At the bottom of a vertical linear module, one end must be closed and the ball screw's lower end guided. Depths are from the module's back face, lengths from the base's lower end.
- Base: 102 mm wide, walls 39 mm deep, with M3 threads in its end at 46.8 mm off centre, 32 mm deep, and 44 mm off centre, 5 mm deep. Inside it is a bed at 9 mm between shoulders 67 mm apart. Its side slots, 12 to 18 mm deep, stay open.
- Screw: axis at 38 mm, in a bearing of 22 mm outside and 7 mm width that must float 1 mm. The screw ends 0.5 mm below the base's end.
- Cover: underside at 60 mm, M3 screws 19.5 mm off centre, 7 mm up. Outside it is 82 mm wide up to a depth of 56.5 mm, then bevelled to 62 mm wide at its top, at 62 mm.
- Two M3 bumper studs, 26 mm off centre at 47 mm, 12 mm up, facing the slider.
- Worst case: the slider drives onto the bumpers with 2,190 N.
- Fixtures pass beneath: at most 20 mm below the base. 150 a year.

Closing plate and bearing seat can be one piece here, which saves a joint and some length. I mill it from 6061-T6: a 12 mm plate under the base, and a nose that reaches 12 mm up between the shoulders with 0.1 mm of play a side. The nose lines the bearing up with the screw.

The 22 mm bore is 10 mm deep: 2 mm of sink, 7 for the bearing and 1 to float. Below it a 17 mm relief goes on to 16 mm, 3.5 mm past the screw's end. That leaves 8 mm of closed floor.

The bumper load acts 47 mm from the back face, farther out than any screw, so it tips the cap about its rear edge. The two screws at 32 mm then take about 1,570 N each, which a class 10.9 M3 holds. The four heads are sunk 4 mm. Notches at the sides leave the base's slots open, and the outline follows base and cover.

The model, in OpenSCAD:

```openscad
/*
Z end cap. Closes Z from below; its nose is the seat of the floating bearing.

Drawn lying on its back: x runs down from the base's lower end, y across, and z forward from the back face.
DOWN therefore points to the back face, which the comments call the underside.
*/

$fn = 96;
eps = 0.01;

DOWN = [180, 0, 0];
RIGHT = [0, 90, 0];
LEFT = [0, -90, 0];
SCREW = 3;
PITCH = 0.5;
CLEARANCE = 3.4;  // ISO 273, medium
COUNTERBORE = 6;
LEAD_IN = 0.5;  // chamfer on seats and spigots

AXIS_H = 38;  // ball screw and motor above the underside
SEAT_PLAY = 0.1;  // a bearing seat between the base's datum shoulders, a side

half = 51;
wall_h = 39;
cover_top = 62;
cover_t = 2;
cover_half = 41;
cover_screws = 19.5;
bed = 9;
rail_y = 27.5;
rail_w = 12;  // MGN12 rail
outside = 22;  // bearing 608
width = 7;
support_l = 12;
bumper_y = 26;
bumper_z = 47;
datum = rail_y + rail_w / 2;
seat_top = cover_top - cover_t;

SHOULDER = 2.5;  // under an outer ring
TAIL_SUNK = 2;  // floating bearing below its seat's face
TAIL_FLOAT = 1;  // its room to float
COVER_END = 7;  // cover screws from the far end
roof = [[cover_half, 56.5], [31, cover_top]];
PORTS = [[46.8, 32], [44, 5]];
CAP_T = 12;
END_CAP = mirrored([
    [half, 0, 1], [half, 11.5, 0.5], [46.5, 11.5, 3], [46.5, 18.5, 3], [half, 18.5, 0.5], [half, wall_h, 2],
    [cover_half, wall_h, 3], [roof[0].x, roof[0].y, 3], [roof[1].x, roof[1].y, 5]
]);
SEAT = mirrored([[datum - SEAT_PLAY, bed, 1], [datum - SEAT_PLAY, seat_top, 6]]);
CAP_RELIEF = 16;  // depth of the room for the screw's end and its circlip
TAP_DEPTH = 7.5;

// A symmetric outline from its right half.
function mirrored(right) = concat(
    right,
    [for (i = [len(right) - 1 : -1 : 0]) [-right[i][0], right[i][1], right[i][2]]]
);

function xy(corner) = [corner[0], corner[1]];
function unit(v) = v / norm(v);

// Points of the arc of radius r that rounds corner b between a and c.
function arc(a, b, c, r) =
    let (
        u = unit(a - b),
        v = unit(c - b),
        angle = acos(u * v),
        centre = b + unit(u + v) * r / sin(angle / 2),
        start = b + u * r / tan(angle / 2) - centre,
        from = atan2(start.y, start.x),
        sweep = sign(cross(b - a, c - b)) * (180 - angle),
        steps = ceil(abs(sweep) * $fn / 360)
    )
    [for (i = [0 : steps]) centre + r * [cos(from + sweep * i / steps), sin(from + sweep * i / steps)]];

// A closed outline; a corner's third number is its radius.
module sketch(corners) {
    n = len(corners);
    polygon([
        for (i = [0 : n - 1])
            each arc(xy(corners[(i + n - 1) % n]), xy(corners[i]), xy(corners[(i + 1) % n]), corners[i][2])
    ]);
}

// An outline in y and z, extruded along x.
module slab(corners, x, length) {
    translate([x, 0, 0])
        rotate([90, 0, 90])
            linear_extrude(length)
                sketch(corners);
}

// A bore with its lead-in.
module seat_bore(d, depth) {
    rotate_extrude()
        polygon([
            [0, -eps], [d / 2 + LEAD_IN, -eps], [d / 2 + LEAD_IN, 0],
            [d / 2, LEAD_IN], [d / 2, depth], [0, depth]
        ]);
}

module tapped(size, depth) {
    d = size - PITCH;
    full = depth + 3 * PITCH;
    rotate_extrude()
        polygon([
            [0, -eps], [size / 2, -eps], [size / 2, depth],
            [d / 2, depth], [d / 2, full], [0, full + 0.3 * d]
        ]);
}

module clear(depth, sink) {
    translate([0, 0, -eps]) {
        cylinder(d = CLEARANCE, h = depth + 2 * eps);
        cylinder(d = COUNTERBORE, h = sink + eps);
    }
}

difference() {
    union() {
        slab(END_CAP, 0, CAP_T);
        slab(SEAT, -support_l, support_l + 1);
    }

    translate([-support_l, 0, AXIS_H]) rotate(RIGHT) {
        seat_bore(outside, TAIL_SUNK + width + TAIL_FLOAT);  // H7
        translate([0, 0, -eps])
            cylinder(d = outside - 2 * SHOULDER, h = CAP_RELIEF + eps);
    }

    for (side = [-1, 1]) {
        // base screws
        for (port = PORTS)
            translate([CAP_T, side * port.x, port.y]) rotate(LEFT) clear(CAP_T, 4);

        // bumpers
        translate([-support_l, side * bumper_y, bumper_z]) rotate(RIGHT) tapped(SCREW, TAP_DEPTH);

        // cover
        translate([-COVER_END, side * cover_screws, seat_top]) rotate(DOWN) tapped(SCREW, TAP_DEPTH);
    }
}
```
